This link joins the crank and the sliding clevis of a pneumatic clamp, and carries the whole locking force.
- Pin centres: 33 mm apart. Take the crank pin as datum.
- Crank end: turns on an 18 mm pin through a lined bush, 20 outside and 15 long, pressed into the link. The crank's fork is 15.2 wide, and its floor lies 13.3 from the pin.
- Clevis end: a pin of 14.97 must be fast in the link. The clevis's fork is 9.2 wide and its floor 14 from the pin; its ears reach up to 14.2 from the pin toward the crank.
- Around the clevis pin, the roller track lies 13 above, and a release pin's head waits 11.5 ahead when the clamp is shut. A mallet drives that head against the link's rim.
- Compression: 15 kN at each clamping, 64 kN at the limit.

The two forks differ in width, so the link is stepped: 15 mm thick at the crank, where the bush needs its length, and 9 mm at the clevis. The step lies 15.5 mm from the crank pin, with a 2 mm blend, which clears the clevis's ears by 1.3.

The narrowest section between the bores is the 18 x 9 mm waist. At 64 kN it carries 64,300 / 162 = 397 MPa, and the clevis pin presses on its eye with 64,300 / (9 x 15) = 476 MPa, which suits 42CrMo4 at 50 HRC; that hardness also stands the blows of the release pin.

The outline is flat, so it is laser-cut from plate and the step is milled. The plate is thicker than 15, and the crank end's sides are ground to 15 after hardening, because rolled plate varies by more than the 0.2 of play in the crank's fork. No forging die is needed. The crank end has a radius of 12.5 and clears its fork's floor by 0.8. The clevis end has a radius of 11, which keeps 2 mm from the track and 0.5 from the waiting release head. Both bores are ground after hardening: 20 for the bush, and 14.94 for a press of 0.03 on the pin.

The part in OpenSCAD (millimetres):

```openscad
// Link. The big end is bushed for the crank pin; the clevis pin is pressed into the small end.

$fn = 96;

LINK = 33;
CLEVIS_PIN_D = 15;
RUN = 0.03;  // the clevis pin is f7: so much under the nominal size
PRESS = 0.03;

// at the clevis
LINK_T = 9;
LINK_WAIST = 18;
EYE_R = 11;
EYE_EDGE = 0.3;

// at the crank
BIG_END_T = 15;
BIG_END_R = 12.5;
BIG_END_BORE = 20;
LINK_STEP = 15.5;
LINK_BLEND = 2;

WAIST_BLEND = 10;
eps = 0.01;

module link_outline() {
    offset(r = -WAIST_BLEND) offset(delta = WAIST_BLEND) {
        circle(BIG_END_R);
        translate([LINK, 0]) circle(EYE_R);
        translate([0, -LINK_WAIST / 2]) square([LINK, LINK_WAIST]);
    }
}

// The space above the thin part of the link, rounded at the step.
module step_cut() {
    rotate([90, 0, 0])
        linear_extrude(4 * EYE_R, center = true)
            offset(r = LINK_BLEND) offset(delta = -LINK_BLEND)
                translate([LINK_STEP, LINK_T / 2])
                    square([2 * LINK - LINK_STEP, BIG_END_T - LINK_T / 2]);
}

// A through hole in a thickness t, chamfered at both ends.
module eye(r, t) {
    cylinder(h = t + 2 * eps, r = r, center = true);
    for (side = [0, 1])
        mirror([0, 0, side])
            translate([0, 0, t / 2 - EYE_EDGE])
                cylinder(h = EYE_EDGE + eps, r1 = r, r2 = r + EYE_EDGE + eps);
}

difference() {
    linear_extrude(BIG_END_T, center = true) link_outline();
    for (side = [0, 1])
        mirror([0, 0, side]) step_cut();
    eye(BIG_END_BORE / 2, BIG_END_T);
    translate([LINK, 0, 0])
        eye((CLEVIS_PIN_D - RUN - PRESS) / 2, LINK_T);
}
```
